Two rollers carry the back of a cloth cutter's base. Design the part that holds both under the base.

Datum: the middle of the base's underside at the rear axle line, 6 mm above the table.

- Rollers: 5.6 mm diameter, 11 mm long, centred 31 mm to each side, with axes 3.2 mm below the datum.
- Each turns on its own fixed steel pin, 2.5 mm diameter and 14 mm long.
- The base has M2.5 threads 20.5 mm to each side.
- Worst load: 130 N on one roller, when someone leans on the machine.
- Lint and thread ends get in, so the rollers need side play.
- The part must stay off the table.

Yearly need: 4,000.

The rollers' tops come within 0.4 mm of the base, so no sheet can pass over them. I take a strip of 1 mm DC01, 81 × 11 mm, and open a window at each roller. The ears beside each window are bent down from the same strip, so one piece holds both rollers in line.

The ears stand 11.6 mm apart inside, which gives an 11 mm roller 0.6 mm of side play. Their holes are 2.48 mm, so the 2.5 mm pins press in and stay. With 130 N on a roller each ear carries 65 N, and the pressure under the pin is 65 / (2.5 × 1) = 26 MPa, low for this steel.

The ears end 0.6 mm above the table and keep about 1 mm of metal below the holes. Two 2.9 mm holes take the M2.5 screws. Laser cutting and bending suit 4,000 a year without a progressive die. The pin holes need one step more: a laser can't hold a fit of 0.02 mm, and the bend ends only 0.46 mm above the holes and pulls them out of round. So they are cut at 2.2 mm and reamed to 2.48 mm through both ears after bending. Zinc plating follows.

The part in FreeCAD (millimetres):

```python
"""Rear carrier."""

import math

import FreeCAD as App
import Part
from FreeCAD import Vector

CLEAR = {2: 2.4, 2.5: 2.9, 3: 3.4, 4: 4.5}  # clearance holes, ISO 273 medium
PIN_HOLE = 2.48
BASE_T = 3
DECK_Z = 9
UNDER_Z = DECK_Z - BASE_T
CARRIERS = {"front": (-47, 14, [0]), "rear": (71, 20.5, [-31, 31])}  # x, screws' y, rollers' y
ROLLER_D = 5.6
EAR_GAP = 11.6
BRACKET_T = 1
BRACKET_R = 0.5


def bent(t, r, y_end, y_in, z_end):
    """The section of a sheet t thick, bent down from y_end to its face at y_in, with the inside radius r."""
    y_c, z_c = y_in + t + r, -t - r  # centre of the bend
    c = math.sqrt(0.5)

    def line(a, b):
        return Part.makeLine(Vector(0, *a), Vector(0, *b))

    def bend(radius):
        return Part.Arc(
            Vector(0, y_c, z_c + radius),
            Vector(0, y_c - radius * c, z_c + radius * c),
            Vector(0, y_c - radius, z_c),
        ).toShape()

    edges = [
        line((y_end, 0), (y_c, 0)),
        bend(t + r),
        line((y_in, z_c), (y_in, z_end)),
        line((y_in, z_end), (y_in + t, z_end)),
        line((y_in + t, z_end), (y_in + t, z_c)),
        bend(r),
        line((y_c, -t), (y_end, -t)),
        line((y_end, -t), (y_end, 0)),
    ]
    return Part.Face(Part.Wire(edges))


def carrier(screw_y, rollers):  # a strip with two ears for each roller
    t, ear, half = BRACKET_T, (EAR_GAP + BRACKET_T) / 2, max(screw_y + 4.5, rollers[-1] + 9.5)

    body = Part.makeBox(11, 2 * half, t, Vector(-5.5, -half, -t))
    body = body.makeFillet(3, [e for e in body.Edges if e.BoundBox.ZLength > t / 2])
    for y in rollers:
        slot = Part.makeBox(7, 2 * (ear + 1.5), t, Vector(-3.5, y - ear - 1.5, -t))
        body = body.cut(slot)

    section = bent(t, BRACKET_R, ear + 1.5, EAR_GAP / 2, 0.6 - UNDER_Z)
    one_ear = section.translated(Vector(-2.5, 0, 0)).extrude(Vector(5, 0, 0))
    other_ear = one_ear.mirror(Vector(0, 0, 0), Vector(0, 1, 0))
    ears = []
    for y in rollers:
        ears.append(one_ear.translated(Vector(0, y, 0)))
        ears.append(other_ear.translated(Vector(0, y, 0)))
    body = body.multiFuse(ears).removeSplitter()

    pin = Part.makeCylinder(
        PIN_HOLE / 2, 2 * half, Vector(0, -half, ROLLER_D / 2 - UNDER_Z), Vector(0, 1, 0)
    )
    screws = [
        Part.makeCylinder(CLEAR[2.5] / 2, t, Vector(0, y, -t)) for y in (-screw_y, screw_y)
    ]
    return body.cut([pin] + screws)


result = carrier(*CARRIERS["rear"][1:])
Part.show(result)
```
